A two-cup rubber diaphragm in a small air pump needs a rigid part to hold it from below and give its inlet valves a seat. The pump's base underneath is 29 x 26 mm with 3.5 mm corners, 1.6 mm walls and an opening notched round four ST2.2 screws at (±11, ±9.5); the diaphragm is a 1.2 mm sheet, 26.2 x 23.2 mm and notched likewise, with 0.35 mm sealing beads on top, cups 11.6 mm across that hang 3.8 mm below it at (±6.5, 0), and 3.4 mm flaps at (0, ±7.6) that close downward. A flat plate is screwed down on top, the air comes up from the base, and all must stay in line at 3,000 strokes a minute.

The sheet must be clamped, but not crushed. I lay it in a recess exactly 1.2 mm deep, so the plate above lands on the holder's rim and only the 0.35 mm beads are squeezed, however hard the screws are driven.

The body is 2.8 mm of ABS below the recess, injection moulded. The cups pass through 11.8 mm holes, 0.1 mm clear all round, which leaves a 1.2 mm land between them. Each flap closes on a 1.6 mm inlet hole and overlaps it by 0.9 mm all round.

Underneath, a ring 1 mm high fits the base's opening with 0.1 mm of play and lines the parts up. It is left out beside the cups, because their holes reach x 12.4 and would cut into it. The four screw holes are 2.6 mm at the narrow end, so the screws pass freely and bite only in the base.

The model, in FreeCAD:

```python
"""Cup holder."""

import math

import FreeCAD as App
import Part
from FreeCAD import Vector

RIB_DRAFT = 0.6
PLAY = 0.2
CLEAR_D = 2.6
STACK_W, STACK_D, STACK_R, STACK_WALL = 29, 26, 3.5, 1.6
HOLDER_T = 2.8
SHEET_T = 1.2
PILOT_H = 1
CUP_X = 6.5
CUP_BORE = 10.6
CUP_WALL = 0.5
INLET_Y = 7.6
INLET_D = 1.6


def corners(x, y):
    return [(x, y), (-x, y), (-x, -y), (x, -y)]


STACK_SCREWS = corners(STACK_W / 2 - STACK_R, STACK_D / 2 - STACK_R)
CUPS = [(CUP_X, 0), (-CUP_X, 0)]
INLETS = [(0, INLET_Y), (0, -INLET_Y)]


def block(x, y, width, depth, z, height):
    """A box centred on x, y and standing on z."""
    return Part.makeBox(width, depth, height, Vector(x - width / 2, y - depth / 2, z))


def drafted_stack(height):
    """The stack's outline raised from z = 0, its sides drawn in by the draft."""
    draw = height * math.tan(math.radians(RIB_DRAFT))
    x, y = STACK_W / 2, STACK_D / 2
    flat_x, flat_y = x - STACK_R, y - STACK_R

    across = Part.makePolygon([
        Vector(-x, -flat_y, 0),
        Vector(x, -flat_y, 0),
        Vector(x - draw, -flat_y, height),
        Vector(-x + draw, -flat_y, height),
        Vector(-x, -flat_y, 0),
    ])
    along = Part.makePolygon([
        Vector(-flat_x, -y, 0),
        Vector(-flat_x, y, 0),
        Vector(-flat_x, y - draw, height),
        Vector(-flat_x, -y + draw, height),
        Vector(-flat_x, -y, 0),
    ])
    parts = [Part.Face(along).extrude(Vector(2 * flat_x, 0, 0))]

    # a quarter cone rounds each corner
    for i, (cx, cy) in enumerate(corners(flat_x, flat_y)):
        centre = Vector(cx, cy, 0)
        corner = Part.makeCone(STACK_R, STACK_R - draw, height, centre, Vector(0, 0, 1), 90)
        corner.rotate(centre, Vector(0, 0, 1), 90 * i)
        parts.append(corner)

    return Part.Face(across).extrude(Vector(0, 2 * flat_y, 0)).multiFuse(parts).removeSplitter()


def stack_room(inset, z, height):
    """The stack's outline drawn in, and scalloped round the four screws."""
    size = 2 * (STACK_R + inset + 1)
    room = block(0, 0, STACK_W - 2 * inset, STACK_D - 2 * inset, z, height)
    for x, y in corners(STACK_W / 2, STACK_D / 2):
        scallop = block(x, y, size, size, z, height)
        upright = [e for e in scallop.Edges if abs(e.tangentAt(e.FirstParameter).z) > 0.9]
        room = room.cut(scallop.makeFillet(inset + 1, upright))
    return room


holder = drafted_stack(HOLDER_T + SHEET_T)

# the rim limits the squeeze of the sheet's beads
holder = holder.cut(stack_room(1.2, HOLDER_T, SHEET_T))

# pilot in the base
pilot = (
    stack_room(STACK_WALL + 0.1, -PILOT_H, PILOT_H)
    .cut(stack_room(STACK_WALL + 1.2, -PILOT_H, PILOT_H))
    .cut(block(0, 0, STACK_W, CUP_BORE, -PILOT_H, PILOT_H))
)
holder = holder.fuse(pilot).removeSplitter()

for d, places in ((CUP_BORE + 2 * CUP_WALL + PLAY, CUPS), (INLET_D, INLETS)):
    for x, y in places:
        hole = Part.makeCylinder(d / 2, PILOT_H + HOLDER_T + SHEET_T + 2, Vector(x, y, -PILOT_H - 1))
        holder = holder.cut(hole)

screw_hole = Part.makeCone(CLEAR_D / 2, CLEAR_D / 2 + 0.06, HOLDER_T + SHEET_T)
for x, y in STACK_SCREWS:
    holder = holder.cut(screw_hole.translated(Vector(x, y, 0)))

result = holder.removeSplitter()
Part.show(result)
```
